Wanted: a front plate that holds a camera and two lamps on the nylon shoulder cover of a robot's arm. Datum: the lens axis and the cover's front face.

- Cover: flat over 110 mm across and 72 mm in height, with a 46 x 36 mm opening and M3 threaded inserts at (±28, ±27).
- Camera: 30 x 30 x 9 mm, lens 14 mm in diameter and 2.8 mm proud, M3 threads 11.5 mm above and below the axis.
- Lamps: 9.5 x 31.5 mm faces, 3 mm deep, at ±23, with flanges of 12 x 35 x 4 mm behind, by which they are glued in. Their leads go in through the opening.
- Camera and lamps are sealed. The joint to the cover gets sealing compound.
- It leads the arm into tight places and will be knocked.
- 40 a year.

The lamps' flanges span 58 mm and the cover's opening only 46, so the lamps must live inside the plate. That sets its thickness: a 3 mm face, which also shields the 2.8 mm lens, and a pocket 6 mm deep that holds the 4 mm flanges and leaves 2 mm for their leads. The camera is 9 mm deep and reaches 3 mm on into the opening.

At the front of an arm it will hit things before the nylon does, so I make it of 6061, milled in two set-ups.

The pocket is 61 x 39 mm. In a plate of 66 x 64 mm that leaves solid bars 12.5 mm high above and below, which carry the four corner screws and give the compound a broad seat. The side walls are 2.5 mm. Lens and lamps look out through a 15 mm hole and two slots, and the camera's screws are countersunk in the face.

Compound at the cover's joint alone doesn't keep water out: 0.5 mm stays open round the lens and 0.25 mm round each lamp, the camera's screw holes go through the face too, and the pocket behind them all opens into the cover. So I seal both to the pocket's floor. The lamps' glue runs all round their flanges, which overlap the slots by 1 mm at the sides and 1.5 mm at the ends. The camera is screwed down onto a closed bead of sealing compound along the edge of its front, outside its two screws, where their 3.4 mm holes leave it 1.8 mm.

The model, in build123d:

```python
"""Camera plate. On the shoulder's front; x across, y up, z forward."""

import math
from build123d import *

PITCH = {2: 0.4, 2.5: 0.45, 3: 0.5, 4: 0.7, 5: 0.8, 6: 1, 8: 1.25, 10: 1.5, 12: 1}
CLEAR = {2: 2.4, 2.5: 2.9, 3: 3.4, 4: 4.5, 5: 5.5, 6: 6.6}
CAP_HEAD = {2: 3.8, 2.5: 4.5, 3: 5.5, 4: 7, 5: 8.5}
SUNK_HEAD = 2.24  # ISO 10642: head diameter over thread diameter
LAMP = (10, 32)
LENS_D = 14
CAMERA_SCREW = 11.5
FACE_WALL = 3
EYE_PLATE = (66, 64, 9)
EYE_SCREWS = (28, 27)
EYE_LAMP = 23
UP = (0, 0, 1)
CUT = Mode.SUBTRACT
HOLES = []  # the hole table of the piece last built; the machine programs read it


def corners(x, y, about=(0, 0)):
    return [(about[0] + s * x, about[1] + t * y) for s in (1, -1) for t in (1, -1)]


def at_z(z, points):
    return [(x, y, z) for x, y in points]


def outline(points):
    """A polygon; a third number in a corner is its radius."""
    area = sum(a[0] * b[1] - b[0] * a[1] for a, b in zip(points, points[1:] + points[:1]))
    with BuildSketch() as sketch:
        Polygon(*[p[:2] for p in (points if area > 0 else points[::-1])], align=None)
        for x, y, radius in (p for p in points if len(p) == 3):
            fillet(sketch.vertices().sort_by_distance((x, y, 0))[0], radius)
    return sketch.sketch


def rect(x0, x1, y0, y1, radius=0):
    with BuildSketch() as sketch:
        with Locations(((x0 + x1) / 2, (y0 + y1) / 2)):
            RectangleRounded(abs(x1 - x0), abs(y1 - y0), radius) if radius else Rectangle(abs(x1 - x0), abs(y1 - y0))
    return sketch.sketch


def oblong(width, height, radius=0, at=(0, 0)):
    return rect(at[0] - width / 2, at[0] + width / 2, at[1] - height / 2, at[1] + height / 2, radius)


def discs(d, points=((0, 0),), bore=0):
    with BuildSketch() as sketch:
        with Locations(*points):
            Circle(d / 2)
            if bore:
                Circle(bore / 2, mode=CUT)
    return sketch.sketch


def pad(sketch, start, end, plane=Plane.XY, mode=Mode.ADD):
    """Extrudes a sketch between two levels of a plane."""
    extrude(plane.offset(min(start, end)) * sketch, amount=abs(end - start), dir=plane.z_dir, mode=mode)


def pocket(sketch, start, end, plane=Plane.XY):
    pad(sketch, start, end, plane, CUT)


def broken(profile):
    """A turned profile (r, z); a third number in a corner is its chamfer."""
    points = []
    for k, (r, z, *size) in enumerate(profile):
        for other in (profile[k - 1], profile[(k + 1) % len(profile)]) if size else ():
            share = size[0] / math.dist((r, z), other[:2])
            points.append((r + share * (other[0] - r), z + share * (other[1] - z)))
        points += [] if size else [(r, z)]
    return points


def turned(profile, plane=Plane.XY, mode=Mode.ADD):
    """Revolves a profile (r, z) about a plane's normal."""
    section = Plane(plane.origin, x_dir=plane.x_dir, z_dir=-plane.y_dir) * outline(broken(profile))
    revolve(section, axis=Axis(plane.origin, plane.z_dir), mode=mode)


def hole_pattern(kind, points, up, d, depth, blind=False, sink=0, seat=None):
    """Holes that open toward up. sink: a countersink's diameter; seat: a counterbore's diameter and depth."""
    core = d - PITCH[d] if kind == "tap" else round(d - 0.19, 1) if kind == "ream" else d
    drilled = depth + (3 * PITCH[d] if kind == "tap" and blind else 0)
    wall = [(d / 2, 0)]
    if sink:
        wall = [(sink / 2, 0), (d / 2, (d - sink) / 2)]
    if seat:
        wall = [(seat[0] / 2, 0), (seat[0] / 2, -seat[1]), (d / 2, -seat[1])]
    wall.append((d / 2, -depth))
    if drilled > depth:
        wall += [(core / 2, -depth), (core / 2, -drilled)]
    tip = core / 2 * math.tan(math.radians(31)) if blind and kind != "bore" else 0
    with BuildPart(mode=Mode.PRIVATE) as tool:
        turned([(0, 0), *wall, (0, -drilled - tip)])
    add([tool.part.moved(Location(Plane(p, z_dir=up))) for p in points], mode=CUT)
    HOLES.extend({"kind": kind, "at": tuple(p), "up": tuple(up), "d": d, "core": core, "depth": depth, "drilled": drilled, "blind": blind, "sink": sink, "seat": seat} for p in points)


def screw_holes(points, up, m, depth, sunk=False, seat=0):
    """Clearance holes: plain, countersunk, or counterbored seat deep."""
    hole_pattern("drill", points, up, CLEAR[m], depth, sink=SUNK_HEAD * m * sunk, seat=(math.ceil(2 * CAP_HEAD[m] + 1) / 2, seat) if seat else None)


CAMERA_SCREWS = [(0, CAMERA_SCREW), (0, -CAMERA_SCREW)]

width, height, thick = EYE_PLATE
with BuildPart() as part:
    pad(oblong(width, height, 5), 0, thick)
    pocket(oblong(width - 5, 39, 3.1), 0, thick - FACE_WALL)  # camera and lamps are sealed to its floor all round
    pocket(discs(LENS_D + 1), 0, thick)
    for s in (1, -1):
        pocket(oblong(*LAMP, 2.1, (s * EYE_LAMP, 0)), 0, thick)
    screw_holes(at_z(thick, CAMERA_SCREWS), UP, 3, FACE_WALL, sunk=True)
    screw_holes(at_z(thick, corners(*EYE_SCREWS)), UP, 3, thick)

result = part.part
```
